- Keeps rain and pesticide spray out of a drone's electronics bay, between a nylon body and its screwed cover.
- Datum: centre of the body; x across, y fore and aft, z up.
- The joint follows an eight-sided outline with a waist: corners at (±59.7, ±168), (±143, ±84.7) and (±127, 0), rounded by 7 mm.
- The cover's edge lies at z = 27 up to y = ±135, then slopes down to z = -1 at y = ±166. The bend at y = ±135 has a 10 mm radius.
- The body's rim is 3 to 4 mm wide, with its inner face 3.6 to 3.9 mm inside the outline, and lies 1.6 mm below the cover's edge once the screws are tight.
- The cover's edge is 2.2 mm wide and may sit 0.5 mm off centre.
- The cover comes off in the field, and the seal must stay in place.
- 5,000 a year.

The joint bends up and down as well as round, so a flat die-cut ring would have to be forced over the slopes and could creep off the rim. I press the seal to shape in EPDM, which stands rain, sun and most spray liquids. The mould's parting follows the joint.

Where the joint is level, the band is 2 mm thick and the gap is 1.6, so it is squeezed by 20%. Gap and thickness shrink alike on the slopes, so the same band would do there while the cover is centred. Half a millimetre fore or aft undoes that: the slopes fall 28 in 31, so at one nose the gap grows by 0.45 to 2.05, and a band 2 thick would miss the cover by 0.05. So the band is 2.4 thick on the slopes, measured upright like the gap. That gives a squeeze of 33% there with the cover centred, and with the cover off centre 15% at the open nose and 52% at the other, where the rubber can spread beside the cover's narrow edge. A soft grade of 40 Shore keeps the load on a plastic cover low.

The sealing band starts 0.6 inside the outline and covers the rest of the rim, so a cover half a millimetre off centre still stands over rubber. A skirt 1.2 thick hangs 1.5 down inside the rim. It locates the gasket, but can't hold it down when the cover is lifted: it stands 0.1 to 0.4 clear of the rim's inner face, and rubber that has stuck to the cover comes away with it. So the band is glued to the rim all round, with weatherstrip adhesive, before the cover first goes on. The ring is closed, with no joint to leak.

The model, in OpenSCAD:

```openscad
// Canopy gasket. Squeezed between the hub's rim and the canopy; a skirt inside the rim centres it, and glue on the rim holds it

$fn = 96;

WALL = 3;
HUB_FACE = 161;
HUB_NOSE = 168;
HUB_SIDE = 143;
HUB_WAIST = 127;
HUB_CORNER = 7;
RIM = [[135, 27], [166, -1]];  // y and z of the seam, where it falls toward each nose
RIM_CORNER = 10;
GASKET_T = 1.6;  // Shore 40, squeezed
GASKET_FREE = 2;  // as pressed
GASKET_SKIRT = 1.5;
SLOPE_FREE = 2.4;  // as pressed on the slopes, where a canopy 0.5 off centre opens the gap to 2.05
FAR = 600;

// An outline from its right half.
function mirrored(half) =
    concat(half, [for (i = [len(half) - 1 : -1 : 0]) [-half[i][0], half[i][1]]]);

// Eight sides and a waist.
module hub_plan(inset = 0) {
    across = (HUB_FACE - inset) * sqrt(2);
    nose = HUB_NOSE - inset;
    side = HUB_SIDE - inset;
    waist = HUB_WAIST - inset;
    radius = max(HUB_CORNER - inset, 2);
    half = [
        [across - nose, -nose],
        [side, side - across],
        [waist, 0],
        [side, across - side],
        [across - nose, nose]
    ];
    offset(r = -radius) offset(delta = radius)  // the waist
        offset(r = radius) offset(delta = -radius)  // the outer corners
            polygon(mirrored(half));
}

module hub_prism(inset) {
    translate([0, 0, -20])
        linear_extrude(height = 50)
            hub_plan(inset);
}

// All that lies under a line, level over the middle and lower at both noses.
module below(profile, lift = 0) {
    half = [
        [profile[0][0], profile[0][1] + lift],
        [profile[1][0], profile[1][1] + lift],
        [FAR, profile[1][1] + lift],
        [FAR, -FAR]
    ];
    offset(r = RIM_CORNER) offset(delta = -RIM_CORNER)
        polygon(mirrored(half));
}

module below_seam(lift = 0) {
    below(RIM, lift);
}

// All that lies under the band's top: its slopes are moved out, which thickens the band there alone.
module below_top() {
    out = (SLOPE_FREE - GASKET_FREE) * (RIM[1][0] - RIM[0][0]) / (RIM[0][1] - RIM[1][1]);
    below([for (p = RIM) [p[0] + out, p[1]]], GASKET_FREE - GASKET_T);
}

// A profile in y and z, drawn along x.
module along_x() {
    rotate([90, 0, 90])
        linear_extrude(height = 2 * FAR, center = true)
            children();
}

module band() {
    intersection() {
        hub_prism(0.6);
        along_x() difference() {
            below_top();
            below_seam(-GASKET_T);
        }
    }
}

module skirt() {
    intersection() {
        hub_prism(WALL + 1);
        along_x() difference() {
            below_seam(-GASKET_T / 2);
            below_seam(-GASKET_T - GASKET_SKIRT);
        }
    }
}

difference() {
    union() {
        band();
        skirt();
    }
    hub_prism(WALL + 2.2);
}
```
